When power fails, a pin drops beside a robot joint's motor shaft and must catch something that turns with it. That is this piece. In a hard stop it slips on the shaft and so spares the gear.

- It sits loosely on a bronze sleeve, Ø32.7.
- Bronze faces, Ø32.7 to 40, clamp it from both sides with up to 645 N. The clamping spring's height depends on this piece's thickness, so hold that within 0.02 mm.
- The pin is Ø6, parallel to the shaft, at radius 30. Its tip drops from 2.1 mm above the lower clamping face to 0.2 mm below it.
- The pin needs about 3 ms to drop; the shaft turns at up to 3,720 rpm.
- The catch comes as a blow of about 2.3 kN.
- The pin's bracket starts at radius 33, and roofs the piece at 2.1 mm.
- Dry, 0 to 50 °C; 3,600 a year.

Time decides the number of teeth. At 3,720 rpm a quarter turn takes 4 ms; less the widths of pin and tooth, four teeth leave about 3.2 ms. Six would leave under 2 ms, too little for the pin to drop fully between them. Power can fail at any point of the turn, so even with four the pin may land on a tooth's top and ride into the next gap, or catch a tooth by only part of its thickness.

The piece is laser cut from 420 stainless sheet, hardened against the pin's blows, and ground on both faces to 1.6 mm, which gives the flatness and the 0.02 mm that the clamping needs.

Its bore is Ø33, 0.3 mm over the sleeve, so it slips freely. Tips reach radius 32, 1 mm inside the bracket. Each tooth runs from a broad root at radius 21 to a 2 mm tip along hollow flanks of 22 mm radius. That keeps weight off the rim, where it would add most to the blow, and leaves no sharp corner at the root. The 2.3 kN is an estimate; the teeth are to be proved on samples, also with the pin only part of the way down.

The part in CadQuery (millimetres):

```python
"""Large brake star."""

import math

import cadquery as cq

STAR_TEETH, STAR_TIP = 4, 2  # so many, so wide at the tip

STAR = (32, 21, 1.6, 22)  # tip radius, root radius, thick, radius of the flanks
CLUTCH = (40, 32.7, 1.7, 1.52)  # across its two friction faces, across the hub's sleeve, thickness of the hub's flange and of the washer


def polar(r, angles):
    return [(r * math.cos(math.radians(a)), r * math.sin(math.radians(a))) for a in angles]


def evenly(count, start=0.0):
    return [start + 360 * k / count for k in range(count)]


def star_outline():
    """Its arcs in turn, each as start, middle and end: a hollow flank that leaves the root circle without a corner, the tip, the other flank, the root."""
    tip, root, _, flank = STAR
    corner, far = math.degrees(math.asin(STAR_TIP / 2 / tip)), root + flank
    foot = corner + math.degrees(math.acos((far ** 2 + tip ** 2 - flank ** 2) / (2 * far * tip)))
    arcs = []
    for a in evenly(STAR_TEETH):
        flanks = []
        for side in (-1, 1):
            low, high, centre = (cq.Vector(*polar(r, [a + side * angle])[0]) for r, angle in ((root, foot), (tip, corner), (far, foot)))
            middle = centre + ((low + high) * 0.5 - centre).normalized() * flank
            flanks.append([p.toTuple()[:2] for p in (low, middle, high)])
        arcs += [flanks[0], polar(tip, (a - corner, a, a + corner)), flanks[1][::-1], polar(root, (a + foot, a + 180 / STAR_TEETH, a + 360 / STAR_TEETH - foot))]
    return arcs


def star_bore():
    return CLUTCH[1] + 0.3


def make_brake_star():
    """A light ring with long, springy teeth: the pin stops it dead, with about 2.3 kN at 3,720 rpm."""
    arcs = star_outline()
    star = cq.Workplane("XY").moveTo(*arcs[0][0])
    for _, middle, end in arcs:
        star = star.threePointArc(middle, end)
    return star.close().moveTo(0, 0).circle(star_bore() / 2).extrude(STAR[2])


result = make_brake_star()
```
